- First segment of a robot finger, between knuckle and middle joint, for picking items up to 0.2 kg.
- Datum: knuckle axis z at the origin; x along the finger; the middle joint's axis at x 45.
- Knuckle: a gearmotor 10 mm thick with a 12 mm round end. Its hub, 10.6 long, turns the link through a knurled 4 × 18 pin. Torque 0.25 N m, 0.4 at peak; swing 75°.
- Middle joint: a 2 × 18 pin, fast in the link. The fingertip's tongue on it is 10 mm thick; from 9 mm past the joint the fingertip is 17 mm wide. It curls to 100°.
- A 1.5 mm thick rod runs from (3, 8.6) on the hand to (40.8, −4.2) on the fingertip, crossing from one side of the link to the other. Its 2 mm pin is driven in at the fingertip after assembly.
- Neighbouring fingers stand at 23.5 mm pitch.
- 500 a year.

A crossing rod, a motor and a fingertip all have to move inside this piece, so it is little more than two cheeks with two bridges. PA12 from powder prints the hollow in one go, and many links fit in one build.

The slot is 11 mm wide, which gives the 10.6 mm hub 0.2 mm at each side. The cheeks are 3.5 mm thick, so the link is 18 mm wide and leaves 5.5 mm to the next finger.

A 1.8 mm web on one edge and a 2.2 mm bridge on the other tie the cheeks together. They are placed where the rod doesn't pass; the rest of each edge is open for the rod, the motor's end and the fingertip.

Both pins need holes 0.02 mm under size for a press fit, but powder printing holds only about ±0.2 mm, so in holes printed to that size a pin might sit loose or not go in. The holes are therefore printed at 3.6 and 1.6 mm, and reamed to 3.98 and 1.98 mm, each through both cheeks in one pass. Even a hole that prints 0.2 mm too wide leaves the reamer 0.18 mm to cut. A 2.4 mm hole at (40.8, −4.2) lets the rod's pin through the cheek.

The model, in CadQuery:

```python
"""Finger link."""

import cadquery as cq

REAM = 0.4  # pin holes are printed this much under the pin, then reamed to 0.02 under it for a press fit
FINGER_HALF = 9
PHALANX = 45
TIP_PIN = (-4.2, -4.2)
KNUCKLE_PIN = 4


def make_finger_link():
    h = FINGER_HALF
    link = (
        cq.Workplane("XY")
        .center(PHALANX / 2, 0)
        .slot2D(PHALANX + 2 * 7.4, 2 * 7.4)
        .extrude(h, both=True)
        .faces("<Z or >Z")
        .edges()
        .chamfer(1.2)
    )
    gap = (
        cq.Workplane("XY")
        .polyline([(-9, -9), (8, -9), (8, -5.6), (35, -5.6), (35, -9), (55, -9), (55, 9), (32, 9), (32, 5.2), (21, 5.2), (21, 9), (-9, 9)])
        .close()
        .extrude(5.5, both=True)
    )
    return (
        link.cut(gap)
        .faces(">Z")
        .workplane(origin=(0, 0, 0))
        .pushPoints([(0, 0)])
        .hole(KNUCKLE_PIN - REAM)
        .pushPoints([(PHALANX, 0)])
        .hole(2 - REAM)
        .pushPoints([(PHALANX + TIP_PIN[0], TIP_PIN[1])])
        .hole(2.4)
    )


result = make_finger_link()
```
